This piece ties a wearable seat's leg to the shoe. It lies round the heel and holds a strap under the arch, so that the leg follows the foot.

Datum: the pivot at its rear; y forward.
- Pivot: a 4 mm pin, fast in this part between its 7 mm head and a clip, 12.5 mm apart, on which a rod's eye turns. The eye is 6 mm wide and 8.8 across. A spring washer beside it needs a gap of 0.7 mm and pushes with about 30 N.
- The rod is 5.6 mm thick, comes from above and runs on 12.5 mm below the pivot. The part should tip up by at least 45° before meeting it, and swing down past its lower end, by over 90° when the wearer sits.
- Strap: 20 mm wide and 0.8 thick, passing upright on both sides of the shoe, about 100 mm ahead of the heel's back. Off the shoe it is rolled up, and three layers with a 1.5 mm guard must fit through.
- It must adapt to heels of different widths.
- It guides only, but gets kicked, soaked and muddy.
- Yearly need: 40,000.

Shoes differ and kicks are certain, so the part is supple: TPU of about 95 Shore A, moulded as one U with its lugs and strap eyes.

The U is 45 mm wide, 14 high and 125 long. Its arms are only 2.4 mm thick, so they spread round a wider heel; the back is 3.8 mm, where the lugs pull. Corners of R11 join them.

At the end of each arm is an eye 21 mm long and 5.3 wide. It takes the 20 mm strap in three layers with the guard. The eyes begin about 98 mm ahead of the inside of the back, which puts the strap in the arch.

Two lugs, 2.9 mm thick, stand on either side of the rod, one set 0.7 mm further out for the spring washer. Their holes are 3.95 mm and grip the pin; its head and clip hold the lugs together against the washer's push. The back stands 14 mm ahead of the pivot, so the yoke tips up by about 53° before it meets the rod, and clears the rod's lower end by about 1.4 mm as it swings down. Two upright windows pierce the back.

The model, in build123d:

```python
"""Heel yoke."""

from functools import cache
from build123d import *

DRAFT = 0.6
PRESS = 0.05
ANKLE_Z = -372
EYE_R = 4.4
EYE_W = 14.6
EAR_T = 3.4
ROD_W = 6
YOKE_Z = -520
YOKE_W = 45
YOKE_H = 14
YOKE_LUG_T = 2.9
WINDOW_X = 9.5
YOKE_Y, YOKE_L, YOKE_BACK_T, YOKE_ARM_T, YOKE_R = 14, 125, 3.8, 2.4, 11  # supple: its arms lie round the heel and reach the arch
PIVOT_D = 4
WAVE_GAP = 0.7
LOOP_W = 41
ELASTIC_T = 0.8
ELASTIC_W, EYE_END, EYE_WALL = 20, 3, 1.7
GUARD_T = 1.5
SEAM = 0.05
PIVOTS = {"Ankle": (0, EYE_W, EAR_T), "Yoke": (YOKE_Z - ANKLE_Z, ROD_W + 0.04, YOKE_LUG_T)}  # place on the rod, eye, lug
SHOE_LAP = ELASTIC_T + 2 * SEAM
GUARD_LAP = GUARD_T + SEAM


def forward(y):
    return Plane((0, y, 0), x_dir=(-1, 0, 0), z_dir=(0, 1, 0))


def downward(z):
    return Plane((0, 0, z), x_dir=(-1, 0, 0), z_dir=(0, 0, -1))


def span(x0, x1, y0, y1, mode=Mode.ADD, r=0):
    """A rectangle between two corners of the open sketch."""
    with Locations(((x0 + x1) / 2, (y0 + y1) / 2)):
        if r:
            RectangleRounded(abs(x1 - x0), abs(y1 - y0), r, mode=mode)
        else:
            Rectangle(abs(x1 - x0), abs(y1 - y0), mode=mode)


@cache
def outline(*corners):
    """A face through corners (x, y) or (x, y, radius)."""
    with BuildSketch() as face:
        turn = sum(a[0] * b[1] - a[1] * b[0] for a, b in zip(corners, corners[1:] + corners[:1]))
        Polygon(*[c[:2] for c in (corners if turn > 0 else corners[::-1])], align=None)
        for x, y, *r in corners:
            if r:
                fillet(face.vertices().sort_by_distance((x, y, 0))[0], r[0])
    return face.sketch


def both_sides(*corners):
    """The right half's corners, mirrored to a whole face."""
    return outline(*corners, *[(-x, *rest) for x, *rest in corners[::-1]])


def prism(plane, face, length, taper=0, both=False):
    with BuildPart() as body:
        with BuildSketch(plane):
            add(face)
        extrude(amount=length, taper=taper, both=both)
    return body.part


def pin(plane, at, d, length, taper=0, both=False):
    with BuildPart() as body:
        with BuildSketch(plane), Locations(at):
            Circle(d / 2)
        extrude(amount=length, taper=taper, both=both)
    return body.part


def block(plane, x0, x1, y0, y1, length, taper=0, r=0, both=False):
    with BuildPart() as body:
        with BuildSketch(plane):
            span(x0, x1, y0, y1, r=r)
        extrude(amount=length, taper=taper, both=both)
    return body.part


def lugs(end):
    """From and to along x, for the two lugs of a pivot; its wave washer lies on the +x side of the rod."""
    eye, thick = PIVOTS[end][1] / 2, PIVOTS[end][2]
    return (-eye - thick, -eye), (eye + WAVE_GAP, eye + WAVE_GAP + thick)


def yoke_windows():
    with BuildPart() as room:
        with BuildSketch(forward(YOKE_Y - 0.5)), Locations((WINDOW_X, 0), (-WINDOW_X, 0)):
            SlotOverall(YOKE_H - 3.4, 3, rotation=90)
        extrude(amount=YOKE_W / 2)
    return room.part


@cache
def make_heel_yoke():
    """About its pin. The shoe strap runs through an eye at the end of each arm, which takes three layers and the sole guard."""
    x, tip = YOKE_W / 2, YOKE_Y + YOKE_L
    slot = (LOOP_W / 2 - 3.5 * SHOE_LAP - GUARD_LAP - 0.25, LOOP_W / 2 + 0.35)
    eye, inside, lip = tip - ELASTIC_W - 2 * EYE_END, x - YOKE_ARM_T, slot[0] - EYE_WALL
    plan = both_sides((x, YOKE_Y, YOKE_R), (x, tip, 1.5), (lip, tip, 1.5), (lip, eye, 2), (inside, eye - 3, 2),
                      (inside, YOKE_Y + YOKE_BACK_T, YOKE_R - YOKE_ARM_T))
    with BuildPart() as yoke:
        add(prism(Plane.XY, plan, YOKE_H / 2, DRAFT, both=True))
        add([block(plane, s * slot[0], s * slot[1], eye + EYE_END - 0.5, tip - EYE_END + 0.5, YOKE_H / 2, DRAFT)
             for s in (1, -1) for plane in (Plane.XY.offset(-YOKE_H / 2), downward(YOKE_H / 2))], mode=Mode.SUBTRACT)
        add(yoke_windows(), mode=Mode.SUBTRACT)
        # a lug on each side of the rod
        lug = outline((-EYE_R, -EYE_R, EYE_R - 0.2), (YOKE_Y + 1, -EYE_R), (YOKE_Y + 1, EYE_R), (-EYE_R, EYE_R, EYE_R - 0.2))
        for x0, x1 in lugs("Yoke"):
            add(block(Plane.XY, x0, x1, -YOKE_Y, 2 * YOKE_Y, YOKE_H, DRAFT, both=True) & prism(Plane.YZ, lug, x, both=True))
        add(pin(Plane.YZ, (0, 0), PIVOT_D - PRESS, x, both=True), mode=Mode.SUBTRACT)
    return yoke.part


result = make_heel_yoke()
```
